Job: keep rain and mud from getting past the clear pane behind an outdoor robot's front panel.

The seal sits between the flat panel and the pane, in a gap of 2 mm that spacers fix. Take x from the centreline, seen from the front, and z above ground. The pane covers x ±114 and z 115.5 to 190.5. The panel is flat up to z 189.7 and bends back above that. The panel's openings must stay clear: two headlights of 24 mm at x -86, z 168 and 138; a camera port of 28 mm at -41.5, 167; a scanner slot of 117 x 25 mm at 41.5, 166.

Six spacers, 6 mm across, pass through at x ±104, z 186.5 and 123, and at x 0, z 186.5 and 136.5. An M3 screw runs through each, its head bedded in sealant on the panel's face. The pane grows and shrinks with the weather and must be free to do so. 100 a year.

Soft closed-cell foam, 3 mm thick, is squeezed by a third in the 2 mm gap. It seals against both faces and still lets the pane move.

I fill the whole area behind the panel instead of laying a strip round the edge. Each opening then has its own sealed border, and water can't collect between panel and pane. The narrowest land between openings is 5 mm, between the two headlights, whose holes are 25 mm so that the foam's edge stays out of the light. The strip between the scanner slot and the spacer hole above it is also 5 mm, and it alone keeps the slot's water from that hole.

The outline follows the pane but stops 1 mm short at the top, just below the panel's bend. The spacers fit their 6 mm holes closely, which also locates the foam. Along the upper row the holes would just touch the edge, so they are cut open to it. The foam doesn't seal the screws; the sealant under their heads does. One flat piece, cut from sheet, does it all.

The part in OpenSCAD (millimetres):

```openscad
// Window gasket. Squeezed by a third between panel and pane
//
// Drawn lying flat, as cut: x is the brief's x, y is the height above ground,
// and z runs from the pane toward the panel.

$fn = 96;

SEAL_FOAM_T = 3;  // the foam as cut
LIMITER_D = 6;  // the spacers, which the screws clamp through
LAMP_D = 24;
LAMP_X = -86;
LAMP_ZS = [168, 138];
PORT_D = 28;
PORT_AT = [-41.5, 167];
SLOT_SIZE = [117, 25];
SLOT_AT = [41.5, 166];
WINDOW_SCREW_X = 104;
WINDOW_SCREW_ZS = [186.5, 123];
CARRIER_SCREWS = [for (z = WINDOW_SCREW_ZS) [-WINDOW_SCREW_X, z]];
FRAME_SCREWS = concat(
    [for (z = WINDOW_SCREW_ZS) [WINDOW_SCREW_X, z]],
    [[0, WINDOW_SCREW_ZS[0]], [0, 136.5]]
);
WINDOW_SIZE = [228, 75];
WINDOW_Z = 153;

module rounded_rectangle(size, r) {
    offset(r = r)
        square([size[0] - 2 * r, size[1] - 2 * r], center = true);
}

module slot(size) {
    hull()
        for (side = [-1, 1])
            translate([side * (size[0] - size[1]) / 2, 0])
                circle(d = size[1]);
}

module sight_holes(lamp_d) {
    for (z = LAMP_ZS)
        translate([LAMP_X, z])
            circle(d = lamp_d);
    translate(PORT_AT)
        circle(d = PORT_D);
    translate(SLOT_AT)
        slot(SLOT_SIZE);
}

// Room for the window's spacers; the top row opens to the edge.
module spacer_ways(diameter) {
    for (p = concat(CARRIER_SCREWS, FRAME_SCREWS))
        translate(p) {
            circle(d = diameter);
            if (p[1] == WINDOW_SCREW_ZS[0])
                translate([-diameter / 2, 0])
                    square(diameter);
        }
}

module gasket() {
    linear_extrude(height = SEAL_FOAM_T)
        difference() {
            translate([0, WINDOW_Z - 0.5])
                rounded_rectangle([WINDOW_SIZE[0], WINDOW_SIZE[1] - 1], 2);
            sight_holes(LAMP_D + 1);
            spacer_ways(LIMITER_D);
        }
}

gasket();
```
